An M5 screw with a flat tip pushes on the front of a fixed copper bar, 8.4 x 2 mm, and must thereby draw this frame forward to press a cable of 2.8 to 7.8 mm on the bar's back, with 2.5 kN and at worst 3.3 kN. Taking the screw's axis and the bar's back face as datums, the frame slides in a plastic pocket 12.8 mm wide, 5 mm above and below the axis, that ends 10.2 mm back with 3 mm corner radii; at the top a channel 6.2 mm wide goes on to 15 mm back and 6 mm above the axis. Cables enter from above through an 8.5 mm hole centred 4.1 mm back, and no core may slip in behind the frame at any setting. Yearly need: 300,000.

A closed loop round bar and cable keeps the force in steel. I fold it from one 1.8 mm strip of DC01, then tap, case harden and zinc plate it. Straight after plating it is baked at about 200 °C, as hydrogen from the bath could otherwise crack the hardened loop under its lasting load. The window is 8.8 mm wide and 10.7 deep: 0.5 of gap, 2 of copper and 8.2 for the cable.

The ends lap at the front, and the thread goes through both flaps. This gives 3.6 mm of thread and stops the loop from opening. A thin core bends the floor to about 2500 x 10.6 / 8 / 3.6 = 920 MPa, hence the hardening. At 3.3 kN I expect a small local set at the reliefs beside the tail, which needs a test.

A tail bent back from the floor covers the entry as the frame moves forward. It is 4.7 mm wide, so (8.5 − 4.7) / 2 = 1.9 mm stays open at each side, too little for a 2.8 mm core. It stands 0.8 mm above the sides, which leaves the floor 7.1 mm long. Grooves across the floor key the strands.

CAD program (CadQuery, mm):

```python
"""Cage. The cable runs along z; the origin is where the screw's axis meets the floor."""

import cadquery as cq

PITCH = 14.5
THREAD = 5
COPPER = 2
OPENING = 8.2
GROOVE_W = 0.6
GROOVE_DEPTH = 0.2
GROOVE_PITCH = 1.5
CAGE_GROOVE_L = 6
CAGE_GROOVES = [n * GROOVE_PITCH for n in (-2, -1, 0)]
STEEL, FOLD_R, LAP_GAP = 1.8, 1, 0.05
WINDOW_W, CAGE_L, PAD_GAP = 8.8, 9.5, 0.5
INNER_FLAP, OUTER_FLAP = 3.6, 5.2  # past the screw's axis
TAIL_W, TAIL_L, TAIL_R, TAIL_END_R = 4.7, 6.3, 1.4, 1  # the tail shuts the entry behind the floor as it moves forward
TAIL_RISE = 0.8  # above the sides, which leaves the floor wider
RELIEF_R, RUNOUT_R = 1, 1.5  # where the floor's edge runs into the tail, and into the sides
WINDOW_H = PAD_GAP + COPPER + OPENING
BRIDGE = 2 * STEEL + LAP_GAP
CAGE_FRONT = -WINDOW_H - BRIDGE
FLOOR_TOP = CAGE_L / 2 + TAIL_RISE - STEEL - TAIL_R

window = WINDOW_W / 2
side = window + STEEL
tail = CAGE_L / 2 + TAIL_RISE

# Inner flap, side, floor, side and outer flap
cage = (
    cq.Workplane("XY")
    .polyline([
        (INNER_FLAP, -WINDOW_H - STEEL),
        (-side, -WINDOW_H - STEEL),
        (-side, STEEL),
        (side, STEEL),
        (side, CAGE_FRONT),
        (-OUTER_FLAP, CAGE_FRONT),
        (-OUTER_FLAP, CAGE_FRONT + STEEL),
        (window, CAGE_FRONT + STEEL),
        (window, 0),
        (-window, 0),
        (-window, -WINDOW_H),
        (INNER_FLAP, -WINDOW_H),
    ])
    .close()
    .extrude(CAGE_L / 2, both=True)
)
cage = cage.edges("|Z and (<X or >X)").fillet(FOLD_R + STEEL)
cage = cage.edges("|Z").filter(lambda e: abs(abs(e.Center().x) - window) < 0.01).fillet(FOLD_R)

# The tail is bent back from the floor; its bend leads the strands in
runout = (
    cq.Workplane("YZ")
    .center(TAIL_L - FOLD_R - RUNOUT_R, (FLOOR_TOP + CAGE_L) / 2)
    .rect(2 * TAIL_L, CAGE_L - FLOOR_TOP)
    .extrude(PITCH / 2, both=True)
    .edges("|X")
    .fillet(RUNOUT_R)
)
bend = (
    cq.Workplane("YZ")
    .moveTo(0, 0)
    .lineTo(0, FLOOR_TOP)
    .tangentArcPoint((STEEL + TAIL_R, tail), relative=False)
    .lineTo(TAIL_L, tail)
    .lineTo(TAIL_L, tail - STEEL)
    .lineTo(STEEL + TAIL_R, tail - STEEL)
    .tangentArcPoint((STEEL, FLOOR_TOP), relative=False)
    .lineTo(STEEL, 0)
    .close()
    .extrude(TAIL_W / 2 + RELIEF_R, both=True)
)
relief = (
    cq.Workplane("XZ", origin=(0, -FOLD_R, (FLOOR_TOP + CAGE_L) / 2))
    .rarray(TAIL_W + WINDOW_W, 1, 2, 1)
    .rect(WINDOW_W, CAGE_L - FLOOR_TOP)
    .extrude(-CAGE_L)
    .edges("|Y")
    .fillet(RELIEF_R)
)
cage = cage.cut(runout).union(bend).cut(relief)
cage = cage.edges("|Z").edges(">Y").fillet(TAIL_END_R)

grooves = (
    cq.Workplane("ZX")
    .pushPoints([(height, 0) for height in CAGE_GROOVES])
    .rect(GROOVE_W, CAGE_GROOVE_L)
    .extrude(GROOVE_DEPTH, taper=30)
)
cage = cage.cut(grooves)

# Tapped M5 through both flaps
thread = cq.Workplane("XZ", origin=(0, CAGE_FRONT, 0)).circle(THREAD / 2).extrude(-BRIDGE)
result = cage.cut(thread)
```
